A hand-held pastry cutter has five parallel arms, each carrying one cutting wheel and serving as a handle. Crossed links set the arms' spacing. All positions are measured back from the wheel's axle.

- Wheel: 55 mm across, 0.9 mm thick. It runs on a bush 8.4 mm across and 1.0 mm thick, which the arm must clamp from both sides.
- Axle: 5.9 mm shank; its ends add 2.6 mm to the arm's width there. Arms must close to 14 mm centres or less.
- Link pivot at 70 mm: a rivet with a 3 mm tail, fast in the arm, its 4 mm shoulder seated on top.
- Slider: a 4 mm pin travelling from 129.6 mm, where the arm stops it, to 203.5 mm. Rings 9 mm across bear above and below.
- Nothing lower than 7.5 mm under the axle's centre at the wheel; nothing beyond 240 mm.
- 25 N upward at the wheel, with the hand anywhere behind the pivot, must leave no bend.
- Food contact, hot washing. 250,000 a year.

Wheel mount, pivot, slide and handle can all be one flat bar, 11 x 2 mm. Its front is a fork, slit 1 mm wide at the tip to match the bush. The two prongs curl up into eyes of 6 mm bore, whose undersides lie 5 mm below the axle's centre.

The slot is 4.2 mm wide and leaves 6.8 mm of metal. Gripped at 135 mm, the arm sees 25 x 135/(6.8 x 2²/6) = 744 MPa. A grip at the slot's rear end, or behind it, gives 25 x 204.4/(6.8 x 2²/6) = 1,127 MPa there. That calls for 420 stainless at 48 HRC, which yields at about 1,300 MPa. A 10 mm bar would see about 1,320 MPa, pass yield by about 20 MPa and could stay bent. Bars 11 mm wide still clear each other, by 0.2 mm, at 11.2 mm centres.

Such steel cannot be curled hard. The bar is pierced, trimmed and curled soft in one die, slit by saw, then hardened. The 3 mm inner radius is 1.5 thicknesses, which soft 420 can take.

The prongs taper to 8.6 mm across the eyes, so arms close to 11.2 mm centres, where 11 mm eyes would stop at 13.6.

CAD program (OpenSCAD, mm):

```openscad
// Arm.

$fn = 96;
eps = 0.01;

BUSH_T = 1;
TAIL_HOLE_D = 3.1;
EYE_D = 6;
ARM_L = 214; // length from the axle
ARM_W = 11;
ARM_T = 2;
END_RISE = 1.5; // arch of the cropped ends of arms and links
EYE_R = EYE_D / 2;
CURL = 300;
SLOT_W = 4.2;
SLOT_REAR_X = -206.5;
FORK_W = 5;
FORK_REAR_X = -30.5;
FORK_FRONT_X = -9.5;
FORK_RAMP = 1.5;
SLIT_W = BUSH_T;
TAPER = 1.2; // each prong runs inward by this, which leaves room for the axle's ends when the tool is shut
EYE_W = ARM_W - 2 * TAPER;
PIVOT_X = -70;
AXLE_Z = ARM_T + EYE_R;
LINK_L = 134;
SCREW_D = 4;
PITCH_OPEN = 120;
SLIDER_OPEN_X = PIVOT_X - sqrt(pow(LINK_L, 2) - pow(PITCH_OPEN, 2));
SLOT_FRONT_X = SLIDER_OPEN_X + SCREW_D / 2; // open: the sliders meet the ends of the slots

y = ARM_W / 2;
root = FORK_REAR_X + FORK_W / 2;
knee = FORK_FRONT_X - FORK_RAMP;
slit = SLIT_W / 2;

eye_outer_r = EYE_R + ARM_T;
end_r = (y * y + END_RISE * END_RISE) / (2 * END_RISE);
end_a = asin(y / end_r);

// Points of an arc about c, from angle a0 to a1.
function arc(c, r, a0, a1) =
    let (n = 2 * ceil(abs(a1 - a0) * $fn / 720))
    [for (i = [0 : n]) let (a = a0 + (a1 - a0) * i / n) c + r * [cos(a), sin(a)]];

// Seen from above, with the prongs run on to the front of the eyes.
module plan() {
    front = eye_outer_r + eps;
    difference() {
        polygon(concat(
            [
                [root, y],
                [knee, EYE_W / 2],
                [front, EYE_W / 2],
                [front, slit],
                [FORK_FRONT_X, slit],
                [knee, FORK_W / 2 - TAPER]
            ],
            arc([root, 0], FORK_W / 2, 90, 270),
            [
                [knee, TAPER - FORK_W / 2],
                [FORK_FRONT_X, -slit],
                [front, -slit],
                [front, -EYE_W / 2],
                [knee, -EYE_W / 2],
                [root, -y]
            ],
            arc([end_r - ARM_L, 0], end_r, 180 + end_a, 180 - end_a)
        ));
        hull()
            for (slot_x = [SLOT_REAR_X + SLOT_W / 2, SLOT_FRONT_X - SLOT_W / 2])
                translate([slot_x, 0])
                    circle(d = SLOT_W);
        translate([PIVOT_X, 0])
            circle(d = TAIL_HOLE_D);
    }
}

// The tips of the prongs curl up and back into the eyes.
module side() {
    polygon(concat(
        [[-ARM_L - eps, ARM_T], [-ARM_L - eps, 0]],
        arc([0, AXLE_Z], eye_outer_r, -90, CURL - 90),
        arc([0, AXLE_Z], EYE_R, CURL - 90, -90)
    ));
}

intersection() {
    translate([0, 0, -eps])
        linear_extrude(height = AXLE_Z + eye_outer_r + 2 * eps)
            plan();
    rotate([90, 0, 0])
        linear_extrude(height = ARM_W + 2 * eps, center = true)
            side();
}
```
